Design the front support of a gearbox that hangs in a welded steel frame from two points.

Take the M8 mounting bolt as datum; it runs across the machine through an ear of the gearbox. The support lies against the ear's flat outer face. The frame offers a vertical flange of 4 mm steel, square to the direction of travel, 28.7 mm ahead of the bolt. Its flat part reaches from 12.5 mm below the bolt to 14.5 mm above.

Drive torque, weight, belt and chain together load the bolt with up to 1,000 N in the plane of the ear's face. Belt pull adds 250 N sideways. The place is wet and muddy. We build 300 a year.

Bolt and flange are less than 30 mm apart, so a flat tab bridges them. I cut it by laser from 6 mm S235 and weld it to the flange with a seam down each face.

At the flange the tab is 22 mm wide. That keeps the seams on the flat part, with 1.5 mm spare below and 3.5 mm above, clear of the bend.

The root takes both loads at 28.7 mm. In the plane, 1,000 N gives 59 MPa on the 22 mm depth. Sideways, 250 N gives 54 MPa on the 6 mm thickness. Their sum of 113 MPa at a corner is under half the yield of S235.

Round the bolt the tab is about 23 mm wide with a 9 mm hole. The spare 1 mm lets the gearbox settle before the bolt is tightened.

CAD program (FreeCAD, mm):

```python
"""Front lug."""

import math
import FreeCAD as App
import Part
from FreeCAD import Vector


def sin(degrees):
    return math.sin(math.radians(degrees))


def cos(degrees):
    return math.cos(math.radians(degrees))


def polar(p, r, angle):
    return p[0] + r * cos(angle), p[1] + r * sin(angle)


CLEAR = {5: 5.5, 6: 6.6, 8: 9, 10: 11, 12: 13.5}
WHEEL_R = 285
CASE_LENGTH = 542
CASE_DROP = 16.5
WHEEL = (0, WHEEL_R)
AXLE = polar(WHEEL, CASE_LENGTH, 180 - CASE_DROP)
UNIT_T = 6
ENGINE_BED = (-808, -645)
FINE = 2
COARSE = 2.5
WORK = (17, 53)
SECOND = (17, 55)
FINAL = (18, 54)
THIRD_SHAFT = polar(AXLE, COARSE * sum(FINAL) / 2, 0)
SECOND_SHAFT = polar(THIRD_SHAFT, FINE * sum(SECOND) / 2, 45)
INPUT_SHAFT = polar(SECOND_SHAFT, FINE * sum(WORK) / 2, 110)
EAR_OUT = 15
GEAR_LOBES = [(AXLE, 82), (THIRD_SHAFT, 69), (SECOND_SHAFT, 67), (INPUT_SHAFT, 52)]
GEAR_EARS = [polar(GEAR_LOBES[k][0], GEAR_LOBES[k][1] + EAR_OUT, a) for k, a in ((0, 185), (2, 20), (0, 250), (1, 290), (3, 60), (3, 122), (0, 125), (0, 218), (2, 335))]


length = GEAR_EARS[0][0] - ENGINE_BED[1]
width = 22

points = [(-12, -12), (length, -width / 2), (length, width / 2), (-12, 12)]
outline = Part.makePolygon([Vector(x, y, 0) for x, y in points + points[:1]])
plate = Part.Face(outline).extrude(Vector(0, 0, UNIT_T))

corners = [e for e in plate.Edges if e.CenterOfMass.x < 0 and abs(e.CenterOfMass.z - UNIT_T / 2) < 0.01]
plate = plate.makeFillet(11, corners)

result = plate.cut(Part.makeCylinder(CLEAR[8] / 2, UNIT_T + 2, Vector(0, 0, -1)))
Part.show(result)
```
